- When a racing drone lands on its back, this piece keeps it from lying flat, so that the motors can flip it over. The craft weighs 500 g.
- Datum: midway between the two front screws, on the top deck; y to the tail, z up.
- Screws: M3 x 10 with a thread lock patch and heads 5.7 mm across, at x = 11.5 and -11.5. They pass the 2 mm deck into threads below, and at least 5 mm must engage. They must not shake loose.
- The camera's pivot is at y = -4.5, z = -11. At its highest tilt, 53 degrees above level, a lens hood of 8.5 mm radius round the line of sight, which ends 11.9 mm from the pivot, must come to rest against this piece. It rises through a notch in the deck's front edge, about 14 mm wide between the screws and running back to y = 3.
- Height: no more than 35 mm above the deck.
- In a crash the tip takes 50 N sideways. The deck must not break.
- 1,000 a year.

It must hold up 5 N and yet yield to 50 N. A stiff fin would pass the blow to the deck; one in TPU folds aside. It is injection moulded, parted on the blade's middle plane, with slides for the screw holes and hollows.

The blade rises 30 mm and sweeps back. It tapers from 11.2 mm wide at the foot to 2.4 mm at the tip, which spreads the bending: at 50 N the stress at z = 19, 10 mm below the load, is about 24 MPa. That is far into the soft range of TPU, so the blade bends over there. Whether it recovers fully is to be tested.

The foot is 3.2 mm thick and spreads to two eyes. Under each screw head lies 2.9 mm, squeezed by 0.5 mm, so the eye acts as a spring washer. TPU slackens under a lasting squeeze, so it is the patch on the thread that keeps the screw from shaking loose. The screw still enters its thread by 5.6 mm.

A round hollow of 8.5 mm radius across the foot's front receives the lens hood at 53 degrees. A tapered core, 9 mm high, hollows the thick base.

CAD program (FreeCAD, mm):

```python
"""Fin. It props up an overturned craft, and folds aside in a crash.

The origin lies on the deck, 26 mm behind the brief's datum. PIVOT_Z and Z_DECK count from the craft's floor.
"""

import math

import FreeCAD as App
import Part
from FreeCAD import Vector

PAD_T, BOTTOM_T, ARM_T, MIDDLE_T, STANDOFF_L, TOP_T = 2, 2, 5, 3, 25, 2
Z_ARM = PAD_T + BOTTOM_T
Z_MIDDLE = Z_ARM + ARM_T
Z_BAY = Z_MIDDLE + MIDDLE_T
Z_TOP = Z_BAY + STANDOFF_L
Z_DECK = Z_TOP + TOP_T
M3_CLEAR = 3.2
POST_X, POST_Y = 11.5, 26
POSTS = [(sx * POST_X, sy * POST_Y) for sy in (-1, 1) for sx in (1, -1)]
TILT_HIGH = 53
PIVOT_Y, PIVOT_Z = -30.5, 28
LENS_FACE = 11.1
GUARD_LUG_R = 8.5
FIN_FOOT_T, FIN_EYE_D, FIN_EYE_H, FIN_SEAT_D, FIN_SEAT_Z = 3.2, 7.8, 3.8, 6.2, 2.9
FIN_FOOT_HALF = [(2.2, -31.8, 0.5), (7, -29.2, 4), (POST_X, -29.2, 0), (POST_X, -22.4, 0), (6.4, -21.8, 2), (1.4, -16.4, 1)]
FIN_ROWS = [(3.2, -31.7, -21.6, -16.7, 2.1, 5.6, 1.3), (7, -30, -20.6, -16.9, 2, 4, 1), (13, -26.2, -18.6, -15.5, 2, 3.2, 1.2),
            (19, -21.1, -15.5, -12.7, 1.8, 2.6, 1.1), (25, -14.8, -10.8, -8.7, 1.5, 1.9, 0.9), (30, -8.2, -6, -4.9, 1, 1.2, 0.7)]
FIN_SCOOP = [(-30.6, 3.8, 0), (-25.6, 3.8, 0), (-24.6, 8, 8), (-21, 13, 4), (-21.6, 17.6, 0), (-25.2, 13, 20), (-29, 7, 10)]
FIN_SCOOP_DEPTH = 0.6
FIN_CORE_Y, FIN_CORE_D, FIN_CORE_TIP_D, FIN_CORE_H = -22.8, 4, 2, 9  # hollow under the blade
FIN_BLEND = [(FIN_FOOT_T, -31.4, -28.6, -22.3, 2, 7.8, 7.8), (5, -30.4, -27.5, -21.4, 1, 1.5, 3.6)]  # from the blade out to the eyes


def outline(corners):
    """A face through corners (x, y, radius)."""
    points = [Vector(x, y, 0) for x, y, _ in corners]
    bends = []
    for i, (x, y, radius) in enumerate(corners):
        corner = points[i]
        if not radius:
            bends.append((corner, None, corner))
            continue
        back = (points[i - 1] - corner).normalize()
        ahead = (points[(i + 1) % len(points)] - corner).normalize()
        half_angle = back.getAngle(ahead) / 2
        setback = radius / math.tan(half_angle)
        middle = corner + (back + ahead).normalize() * (radius / math.sin(half_angle) - radius)
        bends.append((corner + back * setback, middle, corner + ahead * setback))
    edges = []
    for i, (start, middle, end) in enumerate(bends):
        edges.append(Part.LineSegment(bends[i - 1][2], start).toShape())
        if middle is not None:
            edges.append(Part.Arc(start, middle, end).toShape())
    return Part.Face(Part.Wire(edges))


def both_sides(half):
    """The corners of an outline that is symmetric about X = 0."""
    return half + [(-x, y, r) for x, y, r in reversed(half) if x]


def camera_place(tilt):
    return App.Placement(Vector(0, PIVOT_Y, PIVOT_Z), App.Rotation(Vector(1, 0, 0), 90 - tilt))


def fin_loft(rows, slimmer=0):
    wires = []
    for z, front, ridge, back, *widths in rows:
        half = [(max(w - slimmer, 0.3), y, 0) for w, y in zip(widths, (front, ridge, back))]
        points = [Vector(x, y, z) for x, y, _ in both_sides(half)]
        wires.append(Part.makePolygon(points + points[:1]))
    return Part.makeLoft(wires, True, False, False, 8)


scoops = outline(FIN_SCOOP).extrude(Vector(0, 0, 2 * POST_X))
scoops = scoops.rotated(Vector(0, 0, 0), Vector(1, 1, 1), 120)  # X to Y, Y to Z, Z to X
scoops = scoops.translated(Vector(-POST_X, 0, 0))
scoops = scoops.cut(fin_loft(FIN_ROWS, FIN_SCOOP_DEPTH))

fin = fin_loft(FIN_ROWS).cut(scoops)
fin = fin.fuse(outline(both_sides(FIN_FOOT_HALF)).extrude(Vector(0, 0, FIN_FOOT_T)))
fin = fin.fuse(fin_loft(FIN_BLEND))
for x, y in POSTS[:2]:
    fin = fin.fuse(Part.makeCylinder(FIN_EYE_D / 2, FIN_EYE_H, Vector(x, y, 0)))
fin = fin.removeSplitter()
for x, y in POSTS[:2]:
    fin = fin.cut(Part.makeCylinder(M3_CLEAR / 2, FIN_EYE_H + 2, Vector(x, y, -1)))
    fin = fin.cut(Part.makeCylinder(FIN_SEAT_D / 2, FIN_EYE_H - FIN_SEAT_Z + 1, Vector(x, y, FIN_SEAT_Z)))
fin = fin.cut(Part.makeCone(FIN_CORE_D / 2, FIN_CORE_TIP_D / 2, FIN_CORE_H, Vector(0, FIN_CORE_Y, 0)))
arch = Part.makeCylinder(GUARD_LUG_R, 2 * LENS_FACE)  # the lens guard meets this arch at the highest tilt
arch.Placement = App.Placement(Vector(0, 0, -Z_DECK), App.Rotation()) * camera_place(TILT_HIGH)
fin = fin.cut(arch)

result = fin.removeSplitter()
Part.show(result)
```
